A 1.2 mm aluminium link in a battery cell has a fuse neck, 4 mm wide and 6 mm long, that melts in a 2.5 kA short; this part must catch the melt and hold the two ends apart, in carbonate electrolyte. From the neck's centre, an 11 mm wide tongue starts at x = +3 mm and a wide plate at x = −3 mm, and the plate's two arms run back beside neck and tongue to x = +6.5 mm, with their inner edges 7 mm from the centre line. Foil tabs under the arms begin 8.7 mm from the centre line, an insulator lies 1.8 mm above the link and the electrode rolls 3.1 mm below it; 3,000,000 are needed a year, with no hand fitting.

Once the neck has gone, nothing else joins the link's two halves here, so the shield has to grip both. Moulding it round the link does that without a fitting step. PPS with 40% glass is stiff and resists the electrolyte.

The block is 12 × 16.5 mm. It encloses 3 mm of metal beyond each end of the neck, fills 3 mm of the slits beside the tongue and takes in 1.25 mm of each arm. Its sides stop 8.25 mm from the centre line, short of the tabs.

Above and below the link the moulding is 0.9 mm thick, which leaves 0.9 mm free under the insulator.

Round the neck is a trough, 6 × 11 mm, closed below and open above. It holds far more than the neck's 4 × 6 × 1.2 = 29 mm³ of melt. It runs right through the moulding, which lets the mould pull straight, up and down. Its floor is a 12 × 16.5 × 0.9 mm plate of the same PPS, welded on underneath by machine. Aluminium melts at 660 °C, well above PPS, so the floor must be proved in short-circuit tests.

The plate is there to hold the two ends apart. A floor moulded with the block can lie no lower than the link's underside, as the mould can't pull out from under the neck. At that height both the trough's ends are bare metal, so the melt, 29 / (6 × 11) = 0.44 mm deep, can pool from one to the other and join them again. On the plate, spread level, the melt lies 0.9 − 0.44 = 0.46 mm below the link, and 3.1 − 2 × 0.9 = 1.3 mm stays free above the rolls. But molten aluminium draws into beads, and 29 mm³ can stand over 2 mm high, so the short-circuit tests must also show that the two ends stay parted.

The part in build123d (millimetres):

```python
"""Fuse shield. Moulded round the fuse: it ties tongue and arms together, and its trough catches the melt.

It is drawn with the trough's floor, a plate, welded on.
The origin is on the terminal post's axis, at the link's underside; the neck's centre is at x = -19.5.
"""

from build123d import *

FIT = 0.03
PLAY = 0.15
POST_X = 54.5
POST_D = 10
TURNS = 27
CORE = 0.4
AL_FOIL, LFP_COAT = 0.015, 0.075
CU_FOIL, GRAPHITE_COAT = 0.01, 0.055
SEPARATOR_T = 0.012
ANODE_T, CATHODE_T = CU_FOIL + 2 * GRAPHITE_COAT, AL_FOIL + 2 * LFP_COAT
# Two separators, the anode and the cathode, on both sides of the core
ROLL_T = CORE + 2 * (2 * SEPARATOR_T * (TURNS + 3) + ANODE_T * (TURNS + 1) + CATHODE_T * TURNS)
TAB_X = 29
TAB_W = 24
TAPE_T = 0.05
PACK_T = 2 * (ROLL_T + TAPE_T)
WELL_WALL = 1
LINK_T, LINK_R, LINK_END = 1.2, 2, 65  # connectors
LINK_W, LINK_TIP = PACK_T - 2 * (WELL_WALL + PLAY), TAB_X - TAB_W / 2
FUSE_X, FUSE_L, FUSE_W = 35, 6, 4
TONGUE_W, SLIT, SLIT_X, SLIT_R = 11, 1.5, 43, 0.6
SHIELD_L, SHIELD_W, SHIELD_WALL, SHIELD_R = 12, 16.5, 0.9, 1
PLATE_T = 0.9  # welded on underneath, it sets the trough's floor below the link


def connector(corners):
    """A plate with rounded corners (x, y, radius); the origin is on the post's axis."""
    with BuildPart() as link:
        with BuildSketch() as flat:
            Polygon(*[(x, y) for x, y, _ in corners], align=None)
            for x, y, radius in corners:
                fillet(flat.vertices().sort_by_distance((x, y))[0], radius)
        extrude(amount=LINK_T)
        Hole(POST_D / 2 + FIT)
    return link.part


def link_outline(side=(), tip=()):
    half = [(LINK_END, LINK_W / 2, LINK_R), *side, (LINK_TIP, LINK_W / 2, LINK_R), *tip]
    return [[x - POST_X, way * y, radius] for way in (1, -1) for x, y, radius in half[::way]]


def positive_outline():
    """Two slits part the tabs' arms from a tongue on the post, and widen to leave the fuse at its end."""
    near, far, arm = FUSE_X + FUSE_L / 2, FUSE_X - FUSE_L / 2, TONGUE_W + 2 * SLIT
    slit = [(SLIT_X, LINK_W), (SLIT_X, TONGUE_W), (near, TONGUE_W), (near, FUSE_W),
            (far, FUSE_W), (far, arm), (SLIT_X - SLIT, arm), (SLIT_X - SLIT, LINK_W)]
    return link_outline(side=[(x, width / 2, SLIT_R) for x, width in slit])


def make_positive_connector():
    return connector(positive_outline())


with BuildPart() as shield:
    with BuildSketch(Plane((FUSE_X - POST_X, 0, -SHIELD_WALL - PLATE_T))):
        RectangleRounded(SHIELD_L, SHIELD_W, SHIELD_R)
    extrude(amount=PLATE_T + LINK_T + 2 * SHIELD_WALL)
    with BuildSketch(Plane((FUSE_X - POST_X, 0, -SHIELD_WALL))):  # the trough, through the moulding to the plate
        Rectangle(FUSE_L, TONGUE_W)
    extrude(amount=LINK_T + 2 * SHIELD_WALL, mode=Mode.SUBTRACT)
    add(make_positive_connector(), mode=Mode.SUBTRACT)

result = shield.part
```
